Two upright steel plates, 1.5 mm thick, carry the rollers of a robot's track between them. Your part holds these plates 84 mm apart, and through it the whole roller frame hangs on the side rail.

There are four per track, eight per robot, so 400 a year. With the datum at mid-track and glass level, they stand at y ±170, z 133 and y ±139, z 57. Both plates have 8.5 mm holes there. The outer plate must come off for a belt change while the inner one stays on the rail.

The belt's teeth pass 11 mm above the upper pair's axes. The nearest roller's surface is 18 mm from the lower pair's.

At worst the whole robot, 563 N, rests on one frame, 62 mm outboard of the rail. The place is wet and reaches 70 °C.

The plates come off separately, so each end needs its own screw. The 8.5 mm holes suit M8, which makes the spacer a round bar with a thread in each end. Nothing on a round bar stops it from turning with the outer screw, which could loosen the inner one unseen. So the inner screw goes in with high-strength thread locker and the outer one with medium: then the outer one gives first. The inner one needs heat to come out, but a belt change leaves it alone.

The load is small. 563 N at 62 mm is 35 N·m; across the 76 mm between upper and lower spacers that gives 460 N, or 230 N on each of two. An M8 thread carries this easily in aluminium 6061-T6, which also stands the wet.

A diameter of 16 mm leaves 4 mm of wall round the thread and passes 3 mm under the belt's teeth. Bar of that size needs no turning outside: it is cut, faced to 84 mm and tapped on the lathe. The length matters most, because it keeps the plates parallel.

Each thread is 23 mm deep, which leaves 38 mm solid between them. The ends have a 0.5 mm chamfer.

CAD program (FreeCAD, mm):

```python
"""Frame spacer. The origin is at its middle, and z runs along its axis, which lies level across the track on the robot."""

import FreeCAD as App
import Part
from FreeCAD import Vector

LEAD = 0.5  # lead-in chamfer of bores and shaft ends
SIDES = (-1, 1)
FRAME_W = 84
SPACER_D = 16
FRAME_THREAD = 23


def holes(shape, d, reach, places):
    """Holes along the z of each place, reach deep both ways."""
    for x, y, z in places:
        shape = shape.cut(Part.makeCylinder(d / 2, 2 * reach, Vector(x, y, z - reach)))
    return shape


def make_frame_spacer():
    """Its inner screw takes high-strength thread locker and its outer one medium, so that the outer one gives first when a belt is changed."""
    spacer = Part.makeCylinder(SPACER_D / 2, FRAME_W, Vector(0, 0, -FRAME_W / 2))
    rims = [e for e in spacer.Edges if isinstance(e.Curve, Part.Circle)]
    spacer = spacer.makeChamfer(LEAD, rims)
    return holes(spacer, 8, FRAME_THREAD, [(0, 0, way * FRAME_W / 2) for way in SIDES])


result = make_frame_spacer()
Part.show(result)
```
